The hub of a sample tray holds a belt drive and electronics, and needs a cover that turns with the rotor while an arm slides lengthwise across the top. With the rotor's deck and the turn axis as datum and x along the arm, the fixed hub below is 125 mm across and ends 13 mm down; the arm is 35 mm wide and hollow, open below, with its lower edges 4 mm up and the frame inside it 5.5 mm up; the deck has M3 threads at x = -17 and 54 mm, and between them bushes on uprights from x = -10 to 50 mm, and motor screw heads out to y = ±15.8 mm, must reach up toward the arm. It carries no load beyond wiping with detergent or 70% ethanol, should keep spills from falling into the hub, and is needed 3,000 times a year at 5 to 40 °C.

The cover must close a round hub yet let an arm run straight across it, so it is a shallow drum with an open channel through the top. At 3,000 a year it is moulded in PC-ABS with an even 2.5 mm wall. The channel is open upward and the sides lean, so a plain two-part mould releases it.

The channel's floor rests on the deck and leaves 1.5 mm under the arm; its walls stand some 1.7 to 2 mm clear of the arm's sides. The outside matches the hub's 125 mm and the lower edge stops 1 mm above it, so the cap turns without rubbing. That gap is not sealed.

A window of 61.2 × 32.6 mm lets the bushes and screw heads through, with about 0.6 mm to spare at each edge. Two 3.4 mm holes, one beyond each end of the window, take the M3 screws. A rib 1 mm high and 1 mm wide runs round the window and both screw heads. Without it, liquid that runs down beside the arm can creep across the 2.9 mm of flat floor at each side and drop through to the motor and wiring. The rib holds it back in the 1.7 mm of floor left along each channel wall, which is open at both ends for it to run off, and still passes 0.5 mm under the arm. Beside the channel the top is flat, with label recesses, then slopes down.

The part in build123d (millimetres):

```python
"""Cap. Here z = 0 is its lower edge, and the rotor's deck is at z = 12; CAP_Z and DECK_Z are heights above the bench."""

import math
from build123d import *

CAP_Z = 78
DECK_Z = 90
CORNER_R = 1
ROOT_R = 0.6
HUB_R = 62.5
WALL, CAP_H, CAP_EDGE, CAP_FLAT, CHANNEL_Y = 2.5, 24, 15, 30, 19.5
CAP_SCREWS = [(-17, 0), (54, 0)]
RIB = 1  # height of the rib against spills, and its width at the foot
BUSH_L = 8
BUSHES_X = (-10, 42)


def tan(degrees):
    return math.tan(math.radians(degrees))


def peg(d, height, draft=1):
    """A round post on z = 0 that narrows toward its free end; a negative height hangs down."""
    return Solid.make_cone(d / 2, d / 2 - abs(height) * tan(draft), abs(height), Plane(origin=(0, 0, 0), z_dir=(0, 0, height)))


def prism(plane, half, *points):
    """An outline on a plane, extruded to both sides."""
    with BuildPart() as p:
        with BuildSketch(plane):
            Polygon(*points, align=None)
        extrude(amount=half, both=True)
    return p.part


def cap_body(inset):
    """The cap's outer form, or the room inside a wall of that thickness."""
    top, edge, floor = CAP_H - inset, CAP_EDGE - inset, DECK_Z - CAP_Z + WALL - inset
    half = [(HUB_R + 0.5, 0), (HUB_R + 0.5, edge), (CAP_FLAT, top), (CHANNEL_Y + inset, top), (CHANNEL_Y - 0.3 + inset, floor)]
    return peg(2 * (HUB_R - inset), CAP_H, 2) & prism(Plane.YZ, HUB_R + 1, *half, *[(-y, z) for y, z in reversed(half)])


deck = DECK_Z - CAP_Z
with BuildPart() as room:
    add(cap_body(WALL))
    fillet(room.edges().filter_by_position(Axis.Z, deck - 1, CAP_H), CORNER_R)
with BuildPart() as p:
    add(cap_body(0))
    fillet([e for e in p.edges() if e.geom_type != GeomType.LINE and e.bounding_box().min.Z > CAP_EDGE], 1.2)
    fillet(p.edges().filter_by(Axis.X).group_by(Axis.Z)[0], ROOT_R)
    add(room.part, mode=Mode.SUBTRACT)
    # label recesses along the channel
    with BuildSketch(Plane.XY.offset(CAP_H)):
        with Locations((0, -(CHANNEL_Y + CAP_FLAT) / 2 - 0.2), (0, (CHANNEL_Y + CAP_FLAT) / 2 + 0.2)):
            Rectangle(2 * HUB_R, 8.5)
        Circle(HUB_R - 3, mode=Mode.INTERSECT)
    extrude(amount=-0.3, mode=Mode.SUBTRACT)
    # rib on the channel's floor that keeps spills from the window; the screws' heads lie inside it, and its sides lean for the mould
    for more, height, lean, mode in ((2 * RIB, RIB, 2, Mode.ADD), (0, 2 * RIB, -2, Mode.SUBTRACT)):
        with BuildSketch(Plane.XY.offset(deck + WALL)):
            with Locations(((CAP_SCREWS[0][0] + CAP_SCREWS[1][0]) / 2, 0)):
                RectangleRounded(CAP_SCREWS[1][0] - CAP_SCREWS[0][0] + 6.6 + more, 33 + more, 1 + more / 2)
        extrude(amount=height, taper=lean, mode=mode)
    with BuildSketch(Plane.XY.offset(deck)):  # window for the bushes' uprights and the motor's screw heads, and the cap's screw holes
        with Locations(((BUSHES_X[0] + BUSHES_X[1] + BUSH_L) / 2, 0)):
            RectangleRounded(BUSHES_X[1] + BUSH_L - BUSHES_X[0] + 1.2, 32.6, 1)
        with Locations(CAP_SCREWS):
            Circle(1.7)
    extrude(amount=WALL, mode=Mode.SUBTRACT)

result = p.part
```
